Rotors of a small centrifuge are pushed on to a fixed hub and pulled off by hand. A spring catch inside each rotor holds it down. The rotor's axis is the datum.

- The hub ends in a head 3.9 mm in diameter on a neck of 2.9 mm. The flank between them slopes at 28 degrees to the axis, and the head's top tapers to 2 mm.
- The catch lies in a closed pocket in the rotor, 0.9 mm high and within a circle of 17 mm. It can't turn there, and it has room to spread.
- At home it must press the rotor down without play.
- Pulling off takes 10 to 25 N.
- It must keep its force over years of daily changes at 4 to 40 °C, and stand 70% ethanol.
- Each unit has two rotors, so 40,000 catches a year.

A hairpin of round wire does the whole job: its two legs straddle the neck and catch under the head. Wire needs only one bend, and hard-drawn 301 stainless is springy without heat treatment and stands ethanol. The wire is 0.7 mm, to lie in a 0.9 mm pocket.

Once fitted, the legs run parallel, 4 mm apart at their centres, which leaves a gap of 3.3 mm. That is wider than the neck and narrower than the head, so at home the wire rests on the sloping flank and not in the neck. The wire is first bent a little past parallel, each leg 0.23 mm further in at the axis, so each leg presses inward there with 2.5 N and pulls the rotor down: 2 x 2.5 x tan 28° = 2.7 N, without friction.

To pass the head each leg spreads by 0.3 mm. The bend lies 5.6 mm behind the axis, which gives the legs length to flex. They run on 7.4 mm in front. The pull-off force is estimated at 11 to 23 N, from oiled to dry, and has to be tested.

The part in build123d (millimetres):

```python
"""Rotor clip, drawn as fitted. Free, each leg lies 0.23 mm further in at the rotor's axis (x = 0)."""

from build123d import *

CLIP_WIRE, CLIP_R, CLIP_BACK, CLIP_FRONT = 0.7, 2, 5.6, 7.4

with BuildPart() as clip:
    with BuildLine() as path:
        Line((CLIP_FRONT, -CLIP_R), (-CLIP_BACK, -CLIP_R))
        TangentArc((-CLIP_BACK, -CLIP_R), (-CLIP_BACK, CLIP_R), tangent=(-1, 0))
        Line((-CLIP_BACK, CLIP_R), (CLIP_FRONT, CLIP_R))
    with BuildSketch(Plane.YZ.offset(CLIP_FRONT)), Locations((-CLIP_R, 0)):
        Circle(CLIP_WIRE / 2)
    sweep(path=path.line)

result = clip.part
```
